A two-inch-class racing propeller that turns anticlockwise seen from above must lift 1.5 N at 48,000 rpm and survive brushes with grass and gates. It sits on a flat motor face, the datum, from which a 1.49 mm shaft stands up 4 mm on the axis; two M2 × 7 screws with 3.8 mm heads, 2.5 mm either side of the axis, need 2 mm of their length in the motor. At blade height the nearest fixed part is 27.9 mm from the axis, and pilots break so many that the first fit alone takes 10,000 a year.

Blades that strike things should bend before they snap, so I choose polycarbonate. At 10,000 a year a mould is justified.

Three blades sweep about 52 mm, which leaves nearly 2 mm to the nearest fixed part. They are 1.2 to 1.4 mm thick, measured along the axis, so that the melt fills them to the tip, and thin to 0.4 mm at the edges. A blade of about 0.25 g, centred 14.5 mm out, pulls with roughly 90 N at full speed. Over some 10 mm² at the root that is 9 MPa, well within polycarbonate.

The hub is 5 mm high, so a 7 mm screw leaves its 2 mm for the motor. A 1.55 mm bore centres on the shaft, and the screw holes are 2.2 mm, so the shaft alone does the centring. Two blind cores from below thin the heavy hub against sink marks. Its side has 0.5° of draft.

The part in FreeCAD (millimetres):

```python
"""Propeller CCW."""

import math
import FreeCAD as App
import Part
from FreeCAD import Vector

HUB_D, HUB_H, HUB_DRAFT, PROP_PCD, PILOT_D, PROP_HOLE = 9.4, 5, 0.5, 5, 1.55, 2.2  # T-mount: 1.5 mm pilot, 2 x M2 at 5 mm
HUB_CORE_D, HUB_CORE_H, HUB_CORE_Y = 2.2, 3.8, 2.6
BLADES, BLADE_EDGE, NOSE, CAMBER = 3, 0.4, 0.09, 0.05
BLADE = [(2, (-2.7, 0.6), (3.5, 4.1), 1.4), (6, (-3.5, 0.9), (4.5, 4.1), 1.35), (10, (-3.8, 1.1), (4.9, 4.3), 1.3), (14, (-3.8, 1.2), (4.9, 4.3), 1.25),
         (18, (-3.9, 1.2), (4.6, 4.2), 1.2), (22, (-4.4, 1), (3.7, 3.8), 1.2), (26, (-5.7, 0.45), (1.5, 2.7), 1.2)]
BLADE_TIP = [(20.4, 5.2), (23.6, 2.6), (25.1, -1.5), (25.4, -6.2)]


def blade_line(section, t, face=0, hand=1):
    """The point (y, z) at t of the chord from the trailing edge: on the camber line, or on the upper (1) or lower (-1) face."""
    _, (y0, z0), (y1, z1), thick = section
    swell = math.sqrt(1 - (1 - min(max(min(t, 1 - t), 0) / NOSE, 1)) ** 2)
    z = z0 + (z1 - z0) * t + 4 * CAMBER * (y1 - y0) * t * (1 - t) + face * (BLADE_EDGE + (thick - BLADE_EDGE) * swell) / 2
    return hand * (y0 + (y1 - y0) * t), z


def spline(points):
    """An edge through the points."""
    curve = Part.BSplineCurve()
    curve.interpolate(points)
    return curve.toShape()


hand = 1

chord = [(1 - math.cos(math.pi * k / 16)) / 2 for k in range(17)]
tip = [Vector(x, hand * y, -2 * HUB_H) for x, y in BLADE_TIP]

wires = []
for section in BLADE:
    upper, lower = ([Vector(section[0], *blade_line(section, t, face, hand)) for t in chord] for face in (1, -1))
    wires.append(Part.Wire([
        spline(upper),
        Part.makeLine(upper[-1], lower[-1]),
        spline(lower[::-1]),
        Part.makeLine(lower[0], upper[0]),
    ]))
blade = Part.makeLoft(wires, True, False, False, 8)

outside = Part.makePolygon([tip[-1], Vector(30, tip[-1].y, tip[-1].z), Vector(30, tip[0].y, tip[0].z), tip[0]])
tip_cut = Part.Face(Part.Wire([spline(tip)] + outside.Edges)).extrude(Vector(0, 0, 4 * HUB_H))
root_cut = Part.makeCylinder(HUB_D / 2 - 0.5, 4 * HUB_H, Vector(0, 0, -2 * HUB_H))
blade = blade.cut(tip_cut).cut(root_cut)

hub = Part.makeCone(HUB_D / 2, HUB_D / 2 - HUB_H * math.tan(math.radians(HUB_DRAFT)), HUB_H)
holes = [Part.makeCylinder(PILOT_D / 2, HUB_H + 2, Vector(0, 0, -1))]
for side in (1, -1):
    holes.append(Part.makeCylinder(PROP_HOLE / 2, HUB_H + 2, Vector(side * PROP_PCD / 2, 0, -1)))
    holes.append(Part.makeCone(HUB_CORE_D / 2, HUB_CORE_D / 2 - 0.1, HUB_CORE_H, Vector(0, side * HUB_CORE_Y, 0)))
for hole in holes:
    hub = hub.cut(hole)

blades = [blade.rotated(Vector(0, 0, 0), Vector(0, 0, 1), 360 * k / BLADES) for k in range(BLADES)]

result = hub.multiFuse(blades).removeSplitter()
Part.show(result)
```
